- Function: separate the last cell of a clamped battery row from the earthed metal end plate. The cell's can counts as live, at up to 576 V DC.
- Datum: the row's centreline. The can is 120 mm wide and 173 mm high. The end plate is 110 mm wide and 184 mm high. Both are centred on the datum.
- A foam pad, 110 x 163 mm, lies between can and insulator and is 1 mm thick when clamped. The space from pad to end plate is 1 mm.
- Keep at least 5.5 mm through air, round any edge, between can and plate.
- Room: earthed steel bands pass 92 mm above and below the datum. Plastic parts stand 60 mm or more to each side.
- The clamping force reaches an estimated 5.4 kN as the cells age.
- Must not feed a fire.
- Quantity: 800,000 a year.

A flat sheet is enough here, because the danger lies at the edges and not through the thickness. It is die-cut from adhesive-backed, flame-retardant polycarbonate, 1 mm thick to fill its space. The adhesive keeps it in place until the row is clamped.

The can and the plate overlap differently in the two directions, so the sheet does too:

- **Height 183 mm.** The plate is taller than the can, so the sheet stands 5 mm past the can above and below. The way round its edge is at least √(1² + 5²) + 1 = 6.1 mm. It still ends 0.5 mm short of the bands.
- **Width 119.6 mm.** The plate is narrower than the can, so here the sheet stands 4.8 mm past the plate. The way round is about 1 + 1 + 4.8 = 6.8 mm. The sheet keeps at least 0.2 mm from the plastic parts on each side.

The corners have a 2 mm radius.

CAD program (CadQuery, mm):

```python
"""End insulator. Stands out past the earthed end plate at the sides, and past the cell above and below."""

import cadquery as cq

CELL_W = 173
CELL_H = 120
END_SHEET_T = 1
CAN_MARGIN = 5

thickness = END_SHEET_T

result = (
    cq.Workplane("XY")
    .rect(CELL_H - 0.4, CELL_W + 2 * CAN_MARGIN)
    .extrude(thickness)
    .edges("|Z")
    .fillet(2)
)
```
